- Stands on the mounting pan of a panelboard, between breakers above and feeder terminals below. It holds up an insulating barrier sheet and carries one hinge of the terminal guard.
- One design serves left and right: 4,000 a year.
- Datum: x from the panel's centre line, z up from the box bottom, h forward from the pan's face, in mm.
- Pan: M6 threads at x ±135 and ±185, z 394. The foot meets it on bare metal, which earths the bracket and its hinge.
- Hinge: a leaf 82 long, centred at x ±160, lies against the lower side at z 369, from h 105 to 125. Its pin is at z 366.5, h 125.
- Barrier sheet: lies on the upper side from h 5 to 120, with 6.5 mm holes at x ±193.5, h 14 and 95.
- Live bars fill x ±27.5; keep 25.4 away through air.
- Worst load: a hand pushes the closed guard with 200 N beside one hinge, straight toward the pan.

Two flat neighbours meet here at right angles to the pan, so the part is a plain angle: an upright 120 mm high and a foot 36 mm long, both 82 mm wide to match the hinge. Its inner edge is then 91.5 mm from the live bars.

The upright overlaps the hinge leaf by 15 mm, enough for a row of spot welds. The upper holes for the barrier end at h 98, below the leaf, so their rivets don't foul it.

Each upright has four 6.5 mm holes although only its outer two are used. This makes the piece symmetric, and left and right are the same.

The hinge pin lies 2.5 mm outside the upright, and the foot first bears 5 mm inside it, past the bend. So 200 N tips the bracket with 200 × 7.5 = 1.5 Nm. In 82 × 2.5 mm of steel that is 18 MPa, and the screws, 20 mm further on, hold 75 N.

It is DC01, laser cut, bent once and powder coated after the hinge is welded on. The back of the foot is masked from the powder, because the bracket is earthed through it.

The part in build123d (millimetres):

```python
"""Barrier bracket, lying on the back of its foot.

x runs across from its own middle (the brief's x ±160), y up the panel from its lower side (the brief's z 369),
and z forward from the face of the pan (the brief's h).
"""

from build123d import *

SIDES = (-1, 1)
PLATE = 2.5  # pan and what stands on it
CLEAR = {4: 4.5, 5: 5.5, 6: 6.6, 8: 9, 10: 11}  # clearance hole for each thread size
BRACKET_W = 82
BRACKET_FOOT = 36
BRACKET_H = 120
BRACKET_SCREW_X, BRACKET_SCREW_Y = 25, 25
PUSH_X = 33.5
PUSH_H = (14, 95)
PUSH_HOLE = 6.5


def across(x=0):
    """The plane of a section (y, z) that is extruded along x."""
    return Plane.YZ.offset(x)


def along(y=0):
    """The plane of a section (x, z) that is extruded along y."""
    return Plane.XZ.offset(-y)


def folded(plane, points, thick, radius=None):
    """Section of bent sheet: one face runs through the points, and the metal lies to their left."""
    radius = radius or thick
    face = [Vector(*p) for p in points]
    ways = [(b - a).normalized() for a, b in zip(face, face[1:])]
    lefts = [Vector(-w.Y, w.X) for w in ways]
    other = [p + (a + b) * (thick / (1 + a.dot(b))) for p, a, b in zip(face, lefts[:1] + lefts, lefts + lefts[-1:])]
    with BuildSketch() as section:
        Polygon(*face, *other[::-1], align=None)
        for k in range(1, len(face) - 1):
            inner, outer = (other[k], face[k]) if ways[k].dot(lefts[k - 1]) > 0 else (face[k], other[k])
            fillet(section.vertices().sort_by_distance(inner)[0], radius)
            fillet(section.vertices().sort_by_distance(outer)[0], radius + thick)
    return plane * section.sketch


def holes(places, d, plane=Plane.XY, reach=300):
    """Round holes square to the plane, which reach so far to either side of it."""
    with Locations(plane), Locations(*places):
        Cylinder(d / 2, 2 * reach, mode=Mode.SUBTRACT)


with BuildPart() as bracket:
    extrude(folded(across(), [(0, BRACKET_H), (0, 0), (BRACKET_FOOT, 0)], PLATE), BRACKET_W / 2, both=True)
    holes([(s * BRACKET_SCREW_X, BRACKET_SCREW_Y) for s in SIDES], CLEAR[6])
    holes([(s * PUSH_X, h) for s in SIDES for h in PUSH_H], PUSH_HOLE, along())

result = bracket.part
```
